- Streamlined nose over the hub of a 660 mm drone propeller.
- It fits a metal cup of 58 mm outside diameter, 55 mm bore and 8 mm inside depth. The cup's rim is the datum.
- The cup has two opposite side holes of 3.2 mm, 4 mm below the rim.
- Four screw heads stand on the cup's floor, within 15 mm of the axis and 4 mm high.
- Turns at up to 5,700 rpm, in rain.
- It comes off whenever the propeller is changed.
- Twenty a year.

At 5,700 rpm this piece has to be light, round and well centred. A spigot 54.8 mm across enters the cup's 55 mm bore and centres it. The spigot is 7.5 mm long, so the nose seats on the rim and not on the cup's floor.

Two opposite screws hold it from the side, which keeps it balanced and lets it come off with a screwdriver. They bite into 6.5 mm bosses inside the spigot. The bosses end 19 mm from the axis, clear of the propeller's screw heads.

The outside starts flush with the cup at 58 mm and closes in a smooth curve 82 mm higher. The wall is 1.5 mm near the base and at the tip, and thins to about 1.25 mm between them. Sintered PA12 makes the hollow curve without a mould, and loose powder leaves through the open base.

The part in CadQuery (millimetres):

```python
"""Spinner."""

import cadquery as cq

PILOT = 2.3
SPINNER_D = 58
SPINNER_H = 82
CUP_H = 11
CUP_WALL = 1.5
CUP_SCREW = 7

r, spigot = SPINNER_D / 2, SPINNER_D / 2 - CUP_WALL - 0.1


def curve(inset, start):
    """The control points of the shell's curve, from its rim to its tip."""
    return [
        (r - inset, start),
        (r - inset, 0.45 * SPINNER_H),
        (0.42 * r - inset, SPINNER_H - inset),
        (0, SPINNER_H - inset),
    ]


spinner = (
    cq.Workplane("XZ")
    .moveTo(r, 0)
    .bezier(curve(0, 0))
    .lineTo(0, SPINNER_H - 1.5)
    .bezier(curve(1.5, 3)[::-1])
    .lineTo(spigot - 2, 0)
    .lineTo(spigot - 2, -7.5)
    .lineTo(spigot - 0.5, -7.5)
    .lineTo(spigot, -7)
    .lineTo(spigot, 0)
    .close()
    .revolve(360, (0, 0), (0, 1))
)

# Screw bosses inside the spigot, and one pilot line through both
screws = cq.Workplane("XZ", origin=(0, 0, CUP_SCREW - CUP_H))
boss = screws.workplane(offset=spigot - 8).circle(6.5 / 2).extrude(7)
pilots = screws.circle(PILOT / 2).extrude(spigot + 1, both=True)

result = spinner.union(boss).union(boss.mirror("XZ")).cut(pilots)
```
